- Holds the stator, rear rotor bearing and brake of a robot joint's motor.
- Datum: the gear cover's motor face, on the rotor's axis.
- Gear cover: round pilot 112.99 mm in diameter, 2 mm high, ending at the datum. Four M3 threads on a 108 mm circle.
- Stator: 100 mm in diameter, from 8 to 33 mm; windings, 96.6 mm across, reach 39 mm. It is slid in from the cover's side and must stop at 33 mm.
- Bearing: 42 mm outside, from 41 to 48 mm, floating against a 1 mm wave spring. The shaft is 30 mm.
- Brake: its face at 49.5 mm has a 46 mm centring recess, 1.7 mm deep, and three M3 screws on an 80 mm circle.
- Three motor leads leave toward the brake, 42 mm from the axis. One brake screw is in line with a cover thread; the leads lie 285° counterclockwise from it, seen from the brake.
- Torque: up to 5.5 N m from the brake. The motor warms it.
- Passing cables leave 119 mm of diameter.
- 60 a year.

Rotor and stator must share one axis, and this case sets it. I turn it from 6061-T6 bar, which also carries the motor's heat away. The cover's recess, stator bore and bearing seat are cut in one chucking.

The outside is 116 mm. The stator bore is 100.05 mm, with room for adhesive, and ends at a 97.6 mm shoulder that stops the stack at 33 mm. The wall is 8 mm because four long M3 screws run inside it; their 3.6 mm holes leave about 2 mm on each side. Their heads sit in 6 mm counterbores at the shoulder's level.

The recess for the cover's pilot is 1.8 mm deep against 2 mm, so the case seats on the pilot's face and not on its rim.

The end wall holds a 42 mm seat, 8 mm deep for bearing and spring. It is drawn at the bearing's own size, and must be bored to H7, 42.000 to 42.025 mm, so that the ring can slide. Outside, a 1.5 mm pilot centres the brake, beside three M3 threads. One 6.5 mm hole lets the leads through.

The model, in FreeCAD:

```python
"""Motor case 32. The gear cover's motor face, the brief's datum, is at z = 88; z points toward the brake."""

import math

import FreeCAD as App
import Part
from FreeCAD import Vector

COUNTERBORE = {3: 6, 4: 8, 5: 9.5, 6: 11, 8: 15, 10: 18, 12: 20}
PLAY = 0.05  # play of a pilot, taken off the shaft; also the gap of a bonded seat
SNUG = 0.02  # play of a ground or reamed seat that locates, and slides by hand
BEARING_Z = 6  # underside of the crossed roller bearing
REGISTER = 1  # depth at which the torque sensor sits in the bearing
BRAKE_PILOT = 1.5  # its length


class LARGE:
    """A named group of sizes."""

    screws = 8
    bearing_width = 16
    hub_height = 15
    cup_length = 24
    spline_width = 14
    cover = 14
    ball = 42
    ball_width = 7
    stator = 100
    stator_bore = 75
    stack = 25
    winding = 6
    motor_screw = 40
    motor_thread = 7
    brake_pcd = 80

    bearing_top = BEARING_Z + bearing_width
    sensor_z = bearing_top - REGISTER
    cup_z = sensor_z + hub_height
    spline_z = cup_z + cup_length
    cover_z = spline_z + spline_width
    motor_z = cover_z + cover
    stack_z = motor_z + 2 + winding
    ceiling_z = stack_z + stack + winding + 2
    brake_z = ceiling_z + ball_width + 3
    motor_case = stator + 16
    motor_pcd = stator + 8
    motor_grip = motor_screw - motor_thread  # the case under its screws' heads
    lead_radius = (stator + stator_bore) / 4
    brake_pilot = ball + 4


LEAD_ANGLE = 285  # where the motor's leads leave
LEAD_HOLE = 6.5
DEEP_HOLE = 3.6  # coarse clearance for the motor case's long screws
BRAKE_ANGLE = 0


def bolt_circle(pcd, count, z, first=0.0):
    """Places on a circle about z."""
    angles = [math.radians(first + 360 * k / count) for k in range(count)]
    return [Vector(pcd / 2 * math.cos(a), pcd / 2 * math.sin(a), z) for a in angles]


def broken(points, size):
    """A half section of (diameter, z) points with its square outer corners chamfered."""
    flat = [Vector(d / 2, z, 0) for d, z in points]
    turn = sum(a.cross(b).z for a, b in zip(flat, flat[1:] + flat[:1]))
    out = []
    for before, here, after in zip(flat[-1:] + flat[:-1], flat, flat[1:] + flat[:1]):
        a, b = before - here, after - here
        if here.x > 0 and abs(a.dot(b)) < 1e-6 and b.cross(a).z * turn > 0 and min(a.Length, b.Length) > 2.5 * size:
            out += [here + a * (size / a.Length), here + b * (size / b.Length)]
        else:
            out.append(here)
    return [(2 * p.x, p.y) for p in out]


def half_section(points):
    """The face of (diameter, z) points, to be revolved about z."""
    corners = [Vector(d / 2, 0, z) for d, z in points]
    return Part.Face(Part.makePolygon(corners + corners[:1]))


def drill(shape, places, d, depth):
    """Cuts a round hole down from each place."""
    return shape.cut([Part.makeCylinder(d / 2, depth, place - Vector(0, 0, depth)) for place in places])


def motor_screws(s, z):
    return bolt_circle(s.motor_pcd, s.screws // 2, z)


def brake_screws(s, z):
    return bolt_circle(s.brake_pcd, 3, z, BRAKE_ANGLE)


def motor_case_section(s):
    d, bore, stack, seat = s.motor_case, s.stator + PLAY, s.stack_z + s.stack, s.ceiling_z + s.ball_width + 1
    pilot, face = s.brake_pilot - SNUG, s.brake_z - BRAKE_PILOT
    return broken([(bore, s.motor_z), (d - 3, s.motor_z), (d - 3, s.motor_z - 1.8), (d, s.motor_z - 1.8), (d, face), (pilot, face), (pilot, s.brake_z), (s.ball - 5, s.brake_z),
                   (s.ball - 5, seat), (s.ball, seat), (s.ball, s.ceiling_z), (s.stator - 2.4, s.ceiling_z), (s.stator - 2.4, stack), (bore, stack)], 0.3)


def make_motor_case(s):
    wall = s.brake_z - s.ceiling_z
    head_z = s.motor_z + s.motor_grip
    case = half_section(motor_case_section(s)).revolve(Vector(0, 0, 0), Vector(0, 0, 1), 360)
    case = drill(case, motor_screws(s, head_z + 30), COUNTERBORE[3], 30)
    case = drill(case, motor_screws(s, head_z), DEEP_HOLE, s.motor_grip)
    case = drill(case, brake_screws(s, s.brake_z), 3, wall)
    case = drill(case, bolt_circle(2 * s.lead_radius - 3, 1, s.brake_z, LEAD_ANGLE), LEAD_HOLE, wall)
    return case


result = make_motor_case(LARGE)
Part.show(result)
```
